- Lower half of a robot's controller case. Datum: underside z = 0, centre x = y = 0, front -y.
- Posts below: M4 threads at x = ±40, y = ±36. A sensor's top is at z = -1.5, so nothing may hang down.
- Computer: 85 x 56, underside at z = 5, top at 6.4, holes at x = -39 and 19, y = ±24.5. The cover presses the boards down over these holes, with up to 100 N on one.
- Front sockets: video 15 wide at x = -10.5; audio 6 mm round at x = 11, z = 9.4; power 7.6 wide at x = -31.9, 1.2 past the board, to stay shut off.
- +x end sockets: 16 wide at y = -17.75; 14.4 wide at y = 1 and 19.
- A memory card at the -x end must be pinched out.
- Cover: 89.4 x 60.4 outside, edge at z = 9, with 6.4 mm notches at ±18 on the rear and -x walls.
- 3,000 a year.

So many openings at fixed heights call for a moulding, here in black ABS. The socket windows run up to the rim, so they need no slides.

The posts are wider apart than the box, so a 3 mm flange, 80 mm wide, reaches out to them. It has six holes a side at 16 mm pitch.

Four pads lift the computer 3 mm off the 2 mm floor. Screws pass up through them into the cover, with their heads sunk 3.3 mm deep so that nothing touches the sensor below. The rim ends at 8.6 mm and leaves a 0.4 mm seam, so the screws clamp the boards and not the walls. Four 6 mm tabs locate the cover in its notches.

The power socket gets a blind pocket in the front wall. A scoop 18 mm wide, cut 8 mm into the -x end, lets a fingertip under the memory card.

CAD program (FreeCAD, mm):

```python
"""Case base."""

import math
import FreeCAD as App
import Part
from FreeCAD import Vector

PITCH, HOLE = 8, 4.2
CORNER_R = 4
SMALL_CLEAR = 2.5
SMALL_BORE = 4.6
DRAFT = 1
ROOT_R = 0.5
CASE_L, CASE_W, CASE_R, CASE_WALL = 89.4, 60.4, 3, 1.5
FLANGE_W, FLANGE_T, FLANGE_HOLES, CASE_FLOOR = 80, 3, (80, 72), 2
SEAM = 9
CASE_SEAT = 3.3
CASE_GAP = 0.4  # the seam stays open, so that the screws always clamp the boards
TAB_W = 6
TAB_H = 1.5
TAB_PITCH = 36
CASE_CORE, CASE_CORE_D = (-42.4, 56), 2.4  # pockets that thin the two solid corners
SCOOP = (16, 18, 5)  # lets a fingertip in under the memory card
PANEL_DEPTH, VIDEO_PANEL, AUDIO_PANEL_D = 0.4, (19, 15), 9  # shallow recesses round the front sockets
PI_W = 56
PI_T = 1.4
PI_Z = 5
PI_TOP = PI_Z + PI_T
PI_HOLES = [(x, y) for x in (-39, 19) for y in (-24.5, 24.5)]
VIDEO_X, AUDIO_X, POWER_X, NETWORK_Y, USB_Y = -10.5, 11, -31.9, -17.75, (1, 19)
VIDEO, NETWORK, USB, MICRO_USB = (15, 11, 6.4), (21, 16, 13.5), (17, 14.4, 16), (7.6, 5.6, 2.7)
AUDIO_D = 6
PORT_PLAY = 0.5
POWER_OUT, POWER_PLAY = 1.2, 0.2  # the power socket stands past the board's edge, in a pocket of the base's wall


def row(count, pitch=PITCH):
    return [(k - (count - 1) / 2) * pitch for k in range(count)]


def lean(height):
    return height * math.tan(math.radians(DRAFT))


def rounded(length, width, radius, z):
    x, y = length / 2 - radius, width / 2 - radius
    arcs = [
        Part.makeCircle(radius, Vector(cx, cy, z), Vector(0, 0, 1), 90 * k, 90 * k + 90)
        for k, (cx, cy) in enumerate([(x, y), (-x, y), (-x, -y), (x, -y)])
    ]
    edges = []
    for arc, following in zip(arcs, arcs[1:] + arcs[:1]):
        edges += [arc, Part.makeLine(arc.Vertexes[-1].Point, following.Vertexes[0].Point)]
    return Part.Wire(edges)


def drafted(length, width, corner, start, end, radius=0.0):
    """The outline, raised from height start to end, narrowing by the mould's draft; radius rounds the far end."""
    inset = lean(abs(end - start))
    near = rounded(length, width, corner, start)
    far = rounded(length - 2 * inset, width - 2 * inset, corner - inset, end)
    body = Part.makeLoft([near, far], True, True)
    if radius:
        body = body.makeFillet(radius, [e for e in body.Edges if abs(e.CenterOfMass.z - end) < 0.01])
    return body


def gate_cut(width, low, high):
    """A window open to the seam, with draft: from height low (its closed end) to high."""
    half, wide = width / 2, width / 2 + lean(abs(high - low))
    return [(-half, low), (half, low), (wide, high), (-wide, high)]


def along_y(outline, x, y, depth):
    points = [Vector(x + u, y, z) for u, z in outline]
    return Part.Face(Part.makePolygon(points + points[:1])).extrude(Vector(0, depth, 0))


def along_x(outline, x, y, depth):
    points = [Vector(x, y + u, z) for u, z in outline]
    return Part.Face(Part.makePolygon(points + points[:1])).extrude(Vector(depth, 0, 0))


FRONT = -CASE_W / 2 + CASE_WALL + 1
PANELS = -CASE_W / 2 + PANEL_DEPTH
REAR = CASE_W / 2 - CASE_WALL - 1
SOCKET_END = CASE_L / 2 - CASE_WALL - 1
CARD_END = -CASE_L / 2 + CASE_WALL + 1
END_PORTS = [(NETWORK_Y, NETWORK), (USB_Y[0], USB), (USB_Y[1], USB)]


def seam_tabs(play=0.0, headroom=0.0):
    """The base's tabs or, with play and headroom, their notches in the cover."""
    outline = gate_cut(TAB_W + 2 * play, SEAM + TAB_H + headroom, SEAM - 2 * CASE_GAP)
    tabs = []
    for place in row(2, TAB_PITCH):
        tabs.append(along_y(outline, place, REAR, CASE_WALL + 2))
        tabs.append(along_x(outline, CARD_END, place, -CASE_WALL - 2))
    return tabs


rim, top = SEAM - CASE_GAP, SEAM + TAB_H
flange = drafted(CASE_L + 2 * lean(SEAM), FLANGE_W, CORNER_R, 0, FLANGE_T)
walls = drafted(CASE_L + 2 * lean(SEAM), CASE_W + 2 * lean(SEAM), CASE_R, 0, top)
base = flange.fuse(walls).removeSplitter()
above = Part.makeBox(2 * CASE_L, 2 * CASE_W, SEAM, Vector(-CASE_L, -CASE_W, rim))
base = base.cut(above.cut(seam_tabs()))
base = base.cut(drafted(CASE_L - 2 * CASE_WALL, CASE_W - 2 * CASE_WALL, CASE_R - CASE_WALL, top, CASE_FLOOR, ROOT_R))

# Pads under the computer's holes, tied to the walls
pads = []
for x, y in PI_HOLES:
    to_end = 1.2 if x < 0 else 0
    pad = drafted(7.4 + to_end, 8.6, 1.5, CASE_FLOOR, PI_Z)
    pads.append(pad.translated(Vector(x - to_end / 2, y + math.copysign(0.6, y), 0)))
base = base.fuse(pads).removeSplitter()

cuts = []
for x, y in PI_HOLES:
    cuts.append(Part.makeCone(SMALL_BORE / 2 + lean(CASE_SEAT), SMALL_BORE / 2, CASE_SEAT, Vector(x, y, 0)))
    cuts.append(Part.makeCylinder(SMALL_CLEAR / 2, top, Vector(x, y, 0)))
for y in row(2, CASE_CORE[1]):
    cuts.append(Part.makeCone(CASE_CORE_D / 2 + lean(CASE_SEAT), CASE_CORE_D / 2, CASE_SEAT, Vector(CASE_CORE[0], y, 0)))
for x in row(FLANGE_HOLES[0] // (2 * PITCH) + 1, 2 * PITCH):
    for y in row(2, FLANGE_HOLES[1]):
        cuts.append(Part.makeCylinder(HOLE / 2, top, Vector(x, y, 0)))
base = base.cut(cuts)

audio_z = PI_TOP + AUDIO_D / 2
outward = Vector(0, -1, 0)
base = base.cut([
    along_y(gate_cut(VIDEO[0] + 3 * PORT_PLAY, PI_TOP - 0.8, SEAM), VIDEO_X, FRONT, -CASE_WALL - 2),
    Part.makeCylinder(AUDIO_D / 2 + PORT_PLAY, CASE_WALL + 2, Vector(AUDIO_X, FRONT, audio_z), outward),
])
power_depth = PI_W / 2 + POWER_OUT + POWER_PLAY + FRONT
base = base.cut(along_y(gate_cut(MICRO_USB[0] + 3 * PORT_PLAY, PI_TOP - PORT_PLAY, SEAM), POWER_X, FRONT, -power_depth))
base = base.cut([
    along_y(gate_cut(VIDEO_PANEL[0], FLANGE_T + 0.5, SEAM), VIDEO_X, PANELS, -1),
    Part.makeCylinder(AUDIO_PANEL_D / 2, 1, Vector(AUDIO_X, PANELS, audio_z), outward),
])
base = base.cut([
    along_x(gate_cut(size[1] + 2 * PORT_PLAY, PI_TOP - PORT_PLAY, SEAM), SOCKET_END, y, CASE_WALL + 2)
    for y, size in END_PORTS
])
base = base.cut(drafted(*SCOOP, top, 0).translated(Vector(-CASE_L / 2, 0, 0)))

result = base.removeSplitter()
Part.show(result)
```
